Where a latch pulls down the rover's thin plastic lid with up to 75 N, something under the lid must spread that pull to its sides and stop the latch's M22 barrel, which has flats 20 mm apart, from turning. From the latch's axis and the lid's flat underside, 444 mm wide, the latch's cam swings at a depth of 19 to 25 mm with a reach of 38, the hatch's end edge lies 28 mm outward with a catch from 26, and the hatch is 480 wide. The two latches stand 281 and 281 mm from the hatch's middle but 297 and 265 from the lid's, and the lid must not go on back to front; 40 are needed a year.

A deep angle answers both the bending and the wrong-way fit. It is folded from 2 mm aluminium 5052 and bonded to the lid: 440 mm long, with a 39 mm top leg and a 42 mm deep one.

The deep leg stands 20 to 22 mm outward from the latch, so it drops into the hatch 4 mm inside the catch. With the lid reversed, one leg would lie at 297 + 22 = 319 mm, beyond the hatch's edge at 293, and the lid would not sit down.

A window of 76 x 16 mm, centred 25 mm down, lets the cam swing through. The leg tapers to 16 mm at its ends, where there is little bending. At the window and barrel hole, 75 x 440 / 4 = 8.3 N m gives about 15 MPa. The barrel's hole, 22.3 x 20.3 mm, has the flats that key it.

CAD program (FreeCAD, mm):

```python
"""Lid rib, drawn upside down: the origin is on the latch's axis at the lid's underside, z points down and y outward to the hatch's end."""

import FreeCAD as App
import Part
from FreeCAD import Vector
import math

SIDES = (-1, 1)
THIN_SHEET = 2
BEND_RADIUS = {THIN_SHEET: 2}
BARREL, BARREL_FLATS, BARREL_PLAY = 22, 20, 0.3  # the latch's barrel, M22 x 1.5 with two flats
LID_RIB_LENGTH, LID_RIB_TOP, LID_RIB_DEPTH, LID_RIB_END, LID_RIB_WINDOW, LID_RIB_WINDOW_AT = 440, (-17, 22), 42, 16, (76, 16), 25


def folded(top, depth, thickness, x):
    """The section at x of a sheet that is bent along x."""
    start, end = top
    inner = BEND_RADIUS[thickness]
    outer = inner + thickness
    bend_y, bend_z = end - outer, outer

    def on_bend(radius):
        offset = radius * math.sqrt(0.5)
        return Vector(x, bend_y + offset, bend_z - offset)

    a = Vector(x, start, 0)
    b = Vector(x, bend_y, 0)
    c = Vector(x, end, bend_z)
    d = Vector(x, end, depth)
    e = Vector(x, end - thickness, depth)
    f = Vector(x, end - thickness, bend_z)
    g = Vector(x, bend_y, thickness)
    h = Vector(x, start, thickness)
    edges = [
        Part.LineSegment(a, b).toShape(),
        Part.Arc(b, on_bend(outer), c).toShape(),
        Part.LineSegment(c, d).toShape(),
        Part.LineSegment(d, e).toShape(),
        Part.LineSegment(e, f).toShape(),
        Part.Arc(f, on_bend(inner), g).toShape(),
        Part.LineSegment(g, h).toShape(),
        Part.LineSegment(h, a).toShape(),
    ]
    return Part.Face(Part.Wire(edges))


def flatted(height, play=0):
    """A barrel with its flats towards x, or with play the cut-out that keeps it from turning."""
    width, across = BARREL + play, BARREL_FLATS + play
    barrel = Part.makeCylinder(width / 2, height)
    return barrel.common(Part.makeBox(across, width + 2, height, Vector(-across / 2, -width / 2 - 1, 0)))


rib = folded(LID_RIB_TOP, LID_RIB_DEPTH, THIN_SHEET, -LID_RIB_LENGTH / 2).extrude(Vector(LID_RIB_LENGTH, 0, 0))

window = Part.makeBox(
    LID_RIB_WINDOW[0], LID_RIB_TOP[1], LID_RIB_WINDOW[1],
    Vector(-LID_RIB_WINDOW[0] / 2, 0, LID_RIB_WINDOW_AT - LID_RIB_WINDOW[1] / 2),
)
window = window.makeFillet(3, [e for e in window.Edges if e.BoundBox.YLength > 1])  # the cam swings through it
rib = rib.cut(window)

for side in SIDES:
    corner = Part.makePolygon([
        Vector(side * LID_RIB_WINDOW[0], 0, LID_RIB_DEPTH),
        Vector(side * LID_RIB_LENGTH / 2, 0, LID_RIB_END),
        Vector(side * LID_RIB_LENGTH / 2, 0, LID_RIB_DEPTH),
        Vector(side * LID_RIB_WINDOW[0], 0, LID_RIB_DEPTH),
    ])
    rib = rib.cut(Part.Face(corner).extrude(Vector(0, LID_RIB_TOP[1], 0)))

rib = rib.cut(flatted(THIN_SHEET, BARREL_PLAY))

result = rib.removeSplitter()
Part.show(result)
```
